Please look at how the fan is held on our fume collector. It bolts to the outside of a sheet steel wall only 2 thick, which is too thin for threads and would drum. Something has to back the wall from inside.

All of it is concentric with the fan's axis. The wall has an opening of 458, through which the 456 fan wheel goes in. The fan's mounting plate is 510 across and 4 thick, with eight M8 x 16 screws on a 486 circle, the first 22.5° from the horizontal. The inside of the wall cannot be reached once the collector is welded up.

Fan and motor weigh 41 kg, with their centre of mass up to 100 from the wall, and turn at 3,500 rpm. We need 40 a year.

Nobody can hold a nut inside the finished collector, so the threads must be in the backing itself. A flat ring of S235, welded to the wall before it is closed, gives threads and stiffness in one piece.

The screws decide its thickness. Of their 16 mm, 4 go through the fan's plate and 2 through the wall, which leaves 10. With a ring 8 thick, all of it is used and one diameter of M8 thread engages. The static load is small: 41 kg at 100 is 40 N m, or about 40 N on the most loaded screw. The thickness is there for the threads and against drumming.

The bore is 458, flush with the wall's opening, so the wheel passes. Outside, the ring is 520 across, 5 past the mounting plate all round, which leaves 13 of steel outside each thread and 10 inside. It is laser cut, and the threads are tapped before welding.

CAD program (build123d, mm):

```python
"""Fan ring."""

import math
from build123d import *

FAN_PLATE_D = 510
FAN_PCD = 486
FAN_SCREWS = 8
FAN_WHEEL_D = 450
FAN_RING_T = 8
LOW = (Align.CENTER, Align.CENTER, Align.MIN)
CUT = Mode.SUBTRACT
CENTRE = ((0, 0),)


def polar(r, angle):
    return r * math.cos(math.radians(angle)), r * math.sin(math.radians(angle))


def circle_of(d, n, start=None, centre=(0, 0)):
    start = 180 / n if start is None else start
    return [(centre[0] + x, centre[1] + y) for x, y in (polar(d / 2, start + 360 * k / n) for k in range(n))]


def disc(d, zs, at=CENTRE, on=Plane.XY, mode=Mode.ADD):
    with Locations(*[on.location * Pos(x, y, min(zs)) for x, y in at]):
        Cylinder(d / 2, abs(zs[1] - zs[0]), align=LOW, mode=mode)


def bore(d, zs, at=CENTRE, on=Plane.XY):
    disc(d, zs, at, on, CUT)


with BuildPart() as p:
    disc(FAN_PLATE_D + 10, (0, FAN_RING_T))
    bore(FAN_WHEEL_D + 8, (0, FAN_RING_T))
    bore(8, (0, FAN_RING_T), circle_of(FAN_PCD, FAN_SCREWS))

result = p.part
```
